Please draw the nut that holds a marking gun in a machine plate. The gun's shank is threaded M14x1 and stands 18 mm out behind its shoulder; the thread starts 1 mm from the shoulder. On it come the plate, 5 to 6 mm thick, and a stainless washer of 20 mm outside diameter, 1.5 mm thick. The nut must stay on the shank with the thicker plate and bear on the washer without overhanging it, as guns stand close together. A tug on a hose and the gun's weight bend the joint with 2.6 Nm, and the gun's shoulder pivots 11 mm from the axis. Paint and solvent drip on it, and it is undone whenever a gun is changed. 1,500 a year.

The washer sets the width. A common M14 nut is 21 mm across flats, 24 mm over its corners, and would overhang. I use 17 mm flats with the corners turned to 19.2 mm, inside the washer's 20 mm. That leaves 1.5 mm of wall over the thread at the flats.

With the 6 mm plate and the washer, 10.5 mm of shank remains. A 7 mm nut uses seven turns of the fine thread and leaves 3.5 mm showing, so it is easy to start and to see that it is fully on. Pivoting on the shoulder, 2.6 Nm pulls on the nut with about 2,600 / 11 = 236 N, which seven turns carry without trouble.

Paint, solvent and repeated spanner work would soon spoil a plated finish, so it is stainless steel, cut from round bar with milled flats, threaded and passivated. Both ends are chamfered, and it can go on either way round.

The model, in CadQuery:

```python
"""Mounting nut."""

from math import cos, radians, tan
import cadquery as cq

M14_FINE = 14
BREAK = 0.2  # broken edge
MOUNT_NUT_AF, MOUNT_NUT_CORNERS, MOUNT_NUT_L = 17, 19.2, 7


def hexagon(af, x0, x1, corners):
    """A hexagon whose corners are chamfered at 30 degrees at both ends."""
    face = af - BREAK
    slope = (corners - face) / 2 * tan(radians(30))
    turned = (
        cq.Workplane("XY")
        .polyline([
            (x0, 0),
            (x0, face / 2),
            (x0 + slope, corners / 2),
            (x1 - slope, corners / 2),
            (x1, face / 2),
            (x1, 0),
        ])
        .close()
        .revolve(360, (0, 0, 0), (1, 0, 0))
    )
    return (
        cq.Workplane("YZ")
        .workplane(offset=x0)
        .polygon(6, af / cos(radians(30)))
        .extrude(x1 - x0)
        .intersect(turned)
    )


af = MOUNT_NUT_AF
length = MOUNT_NUT_L
thread = M14_FINE
corners = MOUNT_NUT_CORNERS

bore = cq.Workplane("YZ").circle(thread / 2).extrude(length)
nut = hexagon(af, 0, length, corners).cut(bore)

result = nut
```
